A hollow sheet-metal fin on a robot's rear deck houses a gas detector, and this part closes the fin's rear and carries the detector. Measured down from the underside of the fin's roof, the opening runs to 372 mm, where a 6 mm foot plate begins, and the 2 mm aluminium side sheets stand 88 mm apart inside; the detector weighs 260 g, has M4 threads on the centre line at 111 and 193 mm, and fills the space from 105 to 199 mm. Outside air has to reach it, while spray falls from above and behind; 100 robots are built a year.

The fin's sides are thin aluminium, so the back is 2 mm 5052 as well and can be welded to them. It is a flat plate, laser-cut, with no bends.

It measures 88 × 372 mm, the clear width and height. Set against the rear ends of the side sheets, its edges just meet their inner corners. That leaves an open notch along each side for the weld.

Two 4.5 mm holes on the centre line take the detector's screws from behind, where a key reaches them. Five slots, 50 × 5 mm with round ends, lie below the detector, from 214.5 to 267.5 mm below the roof. Together they open about 1,200 mm² to the air, and the highest begins 15.5 mm below the detector's body.

The same slots above the detector would open as much to the air, but wouldn't keep spray off it: water that comes in through them from behind drops straight onto it. Water that enters below the detector falls clear of it.

CAD program (FreeCAD, mm):

```python
"""Fin back, drawn in its place on the robot: x points astern, and z up from the ground. The underside of the fin's roof is at z = 912."""

import FreeCAD as App
import Part
from FreeCAD import Vector

CLEAR = {3: 3.4, 4: 4.5, 5: 5.5, 6: 6.6, 8: 9, 10: 11, 12: 13, 16: 16.5}
SIDES = (-1, 1)  # left, right

GAS_DETECTOR = (70, 56, 36)
EAR = 12
SKIN = 2
FIN_HALF = 44
FIN_BACK = 328
FIN_PEAK = (188, 912)
GAS_Z = 760


def hole(d, z):
    return Part.makeCylinder(d / 2, SKIN + 2, Vector(FIN_BACK - 1, 0, z), Vector(1, 0, 0))


def slot(w, h, z):
    x, r = FIN_BACK - 1, h / 2
    y = w / 2 - r
    outline = Part.Wire([
        Part.LineSegment(Vector(x, -y, z - r), Vector(x, y, z - r)).toShape(),
        Part.Arc(Vector(x, y, z - r), Vector(x, y + r, z), Vector(x, y, z + r)).toShape(),
        Part.LineSegment(Vector(x, y, z + r), Vector(x, -y, z + r)).toShape(),
        Part.Arc(Vector(x, -y, z + r), Vector(x, -y - r, z), Vector(x, -y, z - r)).toShape(),
    ])
    return Part.Face(outline).extrude(Vector(SKIN + 2, 0, 0))


heel, peak = 540.064, FIN_PEAK[1]
back = Part.makeBox(SKIN, 2 * FIN_HALF, peak - heel, Vector(FIN_BACK, -FIN_HALF, heel))
cuts = [hole(CLEAR[4], GAS_Z + s * (GAS_DETECTOR[0] + EAR) / 2) for s in SIDES]
cuts += [slot(50, 5, GAS_Z - 65 - 12 * k) for k in range(5)]  # air for the gas detector, from below it, so that spray falls clear
back = back.cut(cuts)

result = back
Part.show(result)
```
